A cleaning robot has a watertight hull of 2 mm aluminium sheet. Small ledges on its walls give other pieces something to be screwed to.

- Four ledges inside the hull carry the battery tray, about 4 kg with its battery. Two outside, at the front, hold down the lid's tabs.
- Each takes one vertical M4 screw, its axis 11 mm from the wall. It is driven from above, and nobody can reach a nut below.
- The seat is level. The tray's end stands 5 mm off the wall, and the tray must lie flat.
- On the tray's ledges the part on the wall may rise above the seat; on the lid's it must hang below.
- The wall may not leak where the ledge is fixed. Outdoors, wet.
- One piece for all six places: 1200 a year.

A ledge that mustn't open the wall is best welded on, so I use the hull's own kind of sheet: 2 mm 5052, cut by laser, with one bend. The seat leg is 18 mm long and the wall leg 14, and the piece is 30 wide. Turned over, it serves the tray as well as the lid.

The load is small. A quarter of 4 kg is 10 N, and at 11 mm from the wall it makes 110 N mm. On a section of 30 × 2 that is 5.5 MPa, which leaves plenty for jolts.

The 5.4 mm hole takes a pressed-in M4 nut, so the screw needs no second hand. The nut always goes in from below, or its head would hold the tray or the tab off the seat: from the outside of the bend on the tray's four, from the inside on the lid's two. Only the bare piece is the same for all six. Sheet and inside radius together take 4 mm from the wall, and the tray's end stands at 5, so it lies flat beside the bend.

CAD program (build123d, mm):

```python
"""Hull angle, the way up that it holds the lid. Its back lies on y = 0 and its seat on z = 0. Two take the main lid's screws; four are turned over, and carry the battery tray on the face at z = -2."""

import math
from build123d import *

RIGHT = (1, 0, 0)
FORE = (0, 1, 0)
UP = (0, 0, 1)
CLINCH_HOLE = 5.4
SHEET = 2
ANGLE_W, ANGLE_LEGS, ANGLE_HOLE = 30, (18, 14), 11  # the angles that are welded to the hull
BELOW = (Align.CENTER, Align.CENTER, Align.MAX)


def aim(point, way, across=None):
    """A place whose z axis points along way."""
    return Location(Plane(point, x_dir=across or (FORE if abs(Vector(way).X) > 0.9 else RIGHT), z_dir=way))


def outline(points):
    """A face inside straight edges; a third number rounds that corner."""
    if sum(a[0] * b[1] - a[1] * b[0] for a, b in zip(points, points[1:] + points[:1])) < 0:
        points = points[::-1]
    corners = []
    for before, here, after in zip(points[-1:] + points[:-1], points, points[1:] + points[:1]):
        corner, radius = Vector(*here[:2]), sum(here[2:])
        back, on = ((Vector(*p[:2]) - corner).normalized() for p in (before, after))
        half = math.radians(back.get_angle(on)) / 2
        corners.append([corner + back * (radius / math.tan(half)), corner + (back + on).normalized() * (radius / math.sin(half) - radius),
                        corner + on * (radius / math.tan(half))] if radius else [corner])
    edges = [Edge.make_three_point_arc(*c) for c in corners if len(c) > 1]
    edges += [Edge.make_line(a[-1], b[0]) for a, b in zip(corners, corners[1:] + corners[:1]) if (a[-1] - b[0]).length > 1e-6]
    face = Face(Wire.combine(edges)[0])
    return face if face.normal_at().Z > 0 else -face


def folded(line, thickness, radius=None):
    """The section of a bent sheet: line is one of its faces, the metal lies to the left, radius is inside each bend."""
    radius, points = radius or thickness, [Vector(*p) for p in line]
    lefts = [Vector(0, 0, 1).cross(b - a).normalized() for a, b in zip(points, points[1:])]
    near, far = [], []
    for point, a, b in zip(points, lefts[:1] + lefts, lefts + lefts[-1:]):
        other, turn = point + (a + b) * (thickness / (1 + a.dot(b))), a.cross(b).Z
        inner, outer = (radius, radius + thickness) if abs(turn) > 1e-9 else (0, 0)
        near.append((point.X, point.Y, outer if turn > 0 else inner))
        far.append((other.X, other.Y, inner if turn > 0 else outer))
    return outline(near + far[::-1])


def holes(points, way, diameter, depth):
    """Holes that start at the points, on a face that looks along way."""
    with Locations(*[aim(p, way) for p in points]):
        Cylinder(diameter / 2, depth, align=BELOW, mode=Mode.SUBTRACT)


with BuildPart() as angle:
    extrude(Plane.YZ * folded([(ANGLE_LEGS[0], 0), (0, 0), (0, -ANGLE_LEGS[1])], SHEET), ANGLE_W / 2, both=True)
    holes([(0, ANGLE_HOLE, 0)], UP, CLINCH_HOLE, SHEET)

result = angle.part
```
